A belt pulley is clamped to the end of a 20 mm shaft by an M6 screw that pulls with about 9 kN. The shaft runs in two ball bearings, 20 × 42 × 12, and the clamping force must not pass through their balls.

- The inner bearing rests on a shoulder of the shaft, and the pulley's hub presses on the outer one.
- The facing sides of the inner rings are 27 mm apart.
- The inner rings are about 27 mm in diameter at their faces.
- The bearings' housing has a bore of 36 mm between them and stands still. The shaft turns at up to 5,900 rpm.
- The part must slide on by hand over a ground shaft.
- Two shafts in each machine, so 400 a year.

The force needs a straight path from one inner ring to the other, and a plain sleeve gives it. I turn it from C45 tube, 27 mm long, and oil it.

The outside is 26 mm, just under the inner rings' 27, so the sleeve presses on these rings only. It also leaves 5 mm all round to the standing bore. The bore is 20.25 mm, which slides easily over the shaft. The bearings centre the shaft, so the sleeve needs no close fit.

All edges have a 0.4 mm chamfer, so that no burr tilts a ring. The end faces that remain measure 151 mm², and 9 kN press on them with 60 MPa. That is little for C45, so I leave it unhardened. What matters is that the two ends are parallel, since a skew sleeve would cock the bearings.

The model, in CadQuery:

```python
"""Bearing spacer. Its axis is z; its end at the inner bearing lies at z = 83, and its end at the outer one at z = 110."""

import cadquery as cq

FORK_OUT = 122
INNER_BEARING = 71
BEARINGS = {"6004": (20, 42, 12), "61906": (30, 47, 9), "6011": (55, 90, 18), "61914": (70, 100, 16)}  # bore, outside diameter, width

OUTER_BEARING = FORK_OUT - BEARINGS["6004"][2]
start, end = INNER_BEARING + 12, OUTER_BEARING

result = (
    cq.Workplane("XY", origin=(0, 0, start))
    .circle(26 / 2)
    .circle(20.25 / 2)
    .extrude(end - start)
    .edges("%CIRCLE")
    .chamfer(0.4)
)
```
